Along the left of a nightstand drawer runs a wall that links the front, the slide, the bottom and the back. Take distances back from the drawer front's rear face and up from the wall's lower edge. The front presents a connector bolt at height 78, reaching 34 mm back with a 7.6 mm shank, and a 6 mm dowel at 28 that projects 19 mm. Outside, a 35 mm high slide is centred at height 50, and its 3.5 mm screws come at 37 and 261 back and enter 10 mm. Inside, a 3 mm bottom sheet enters 5.5 mm at height 11.5. A 15 mm back panel stands inside the wall's rear end. There is 353 mm of depth and 136 mm of height. The wall carries half of a 72 N loaded drawer. Make 6,000 a year; it shows only when the drawer is open.

With only 36 N to carry, the wall takes its thickness from its fittings: 15 mm faced MDF accepts a 12.5 mm deep cam bore and a dowel in its end. I make it 350 mm long and 99 high, plus a 1 mm strip on top, which stays inside the room given.

The cam sits 34 mm from the front in the outer face, where the slide space hides it while the drawer is shut. Its 15 mm bore starts at height 70.5, and the slide ends at 67.5, so they miss each other by 3 mm.

Two countersunk 4 mm holes at the rear, at heights 28 and 72, take screws into the back panel. Sunk heads stay clear of the slide as the drawer moves. The slide's own screws get 2.5 mm pilots, 12 deep.

The groove for the bottom is 3.4 × 6 mm and runs the full length, so the sheet can slide in from behind before the back closes it. Below it, 9.8 mm of board carries the load.

CAD program (CadQuery, mm):

```python
"""Left drawer side, lying flat: outer face on z = 0, front end on x = 0 with the rear towards -X, lower edge on y = 0 with height along +Y."""

import cadquery as cq

BOARD, BAND = 15, 1
GROOVE_W = 3.4
GROOVE_D = 6
CAM_D = 15
CAM_DEPTH = 12.5
CAM_EDGE = 34
BOLT_PASSAGE = 8
DOWEL_D = 6
FACE_DEPTH, EDGE_DEPTH = 12, 19  # blind holes in a face and in an edge
SLIDE_SETBACK = 2
RUNNER_HOLES = (35, 259)
BOX_L = 350
BOX_H = 100
BOX_GROOVE_Z, BOX_DOWEL_Z, BOX_SLIDE_Z, BOX_CAM_Z = 11.5, 28, 50, 78
BOX_SCREW_ZS = (28, 72)
SCREW_D = 3.5
SCREW_HOLE = 4
SCREW_PILOT = 2.5
RUNNER_SCREWS = [(-SLIDE_SETBACK - y, BOX_SLIDE_Z) for y in RUNNER_HOLES]
BOX_SCREWS = [(-BOX_L + BOARD / 2, z) for z in BOX_SCREW_ZS]

side = (
    cq.Workplane("XY")
    .center(-BOX_L / 2, (BOX_H - BAND) / 2)
    .rect(BOX_L, BOX_H - BAND)
    .extrude(-BOARD)
)

groove = (
    cq.Workplane("XY", origin=(-BOX_L / 2, BOX_GROOVE_Z, -BOARD))
    .rect(BOX_L, GROOVE_W)
    .extrude(GROOVE_D)
)
side = side.cut(groove)

side = (
    side.faces(">Z")
    .workplane(origin=(0, 0, 0))
    .pushPoints([(-CAM_EDGE, BOX_CAM_Z)])
    .hole(CAM_D, CAM_DEPTH)
    .pushPoints(RUNNER_SCREWS)
    .hole(SCREW_PILOT, FACE_DEPTH)
    .pushPoints(BOX_SCREWS)
    .cskHole(SCREW_HOLE, 2 * SCREW_D, 90)
)

# Holes in the end edge
side = (
    side.faces(">X")
    .workplane(origin=(0, 0, -BOARD / 2))
    .pushPoints([(BOX_CAM_Z, 0)])
    .hole(BOLT_PASSAGE, CAM_EDGE)
    .pushPoints([(BOX_DOWEL_Z, 0)])
    .hole(DOWEL_D, EDGE_DEPTH)
)

result = side
```
